A camera frame has round handles, each held to the upper bar by one M6 screw along the handle's axis. This part gives that screw its thread.

- The handle is 30 mm thick. A 10 mm hole crosses it completely, its axis 12 mm below the handle's end.
- The screw comes down the middle and reaches 19 mm below that end. It is drawn to 3 kN.
- The thread has to be lined up with the screw by hand, with no tool.
- The ends may stand out of the handle by up to 8 mm a side, and hands will touch them.
- Used indoors, with occasional splashes.
- Two per frame, 3,000 a year.

A cross pin with a thread through its middle fits the hole and pulls squarely on the handle. It is turned from aluminium 6061-T6 bar to 9.9 mm, which leaves 0.1 mm of play so that it can be slid and rotated into line.

The M6 thread runs right through. The nut lies between 7 and 17 mm below the handle's end and the screw reaches 19 mm, so the whole thread is used. Because the nut is round, the thread is only 7.9 mm deep at its sides. Even with that depth all round, 3 kN shears its outer cylinder with 3,000 / (π × 6 × 7.9) = 20 MPa, so steel isn't needed.

At 39 mm long it stands 4.5 mm out on each side, enough for finger and thumb to turn it. The ends have 0.8 mm chamfers for the hands and for entering the hole. After cross tapping it is tumbled and anodised blue.

The model, in CadQuery:

```python
"""Barrel nut, centred on the origin. Its own axis is z; the thread runs along x, which is the handle's axis."""

import cadquery as cq

BARREL_NUT = 39
BARREL_NUT_D = 10

nut = (
    cq.Workplane("XY")
    .cylinder(BARREL_NUT, (BARREL_NUT_D - 0.1) / 2)
    .faces("|Z")
    .edges()
    .chamfer(0.8)
    .cut(cq.Workplane("YZ", origin=(-BARREL_NUT_D / 2, 0, 0)).circle(6 / 2).extrude(BARREL_NUT_D))
)

result = nut
```
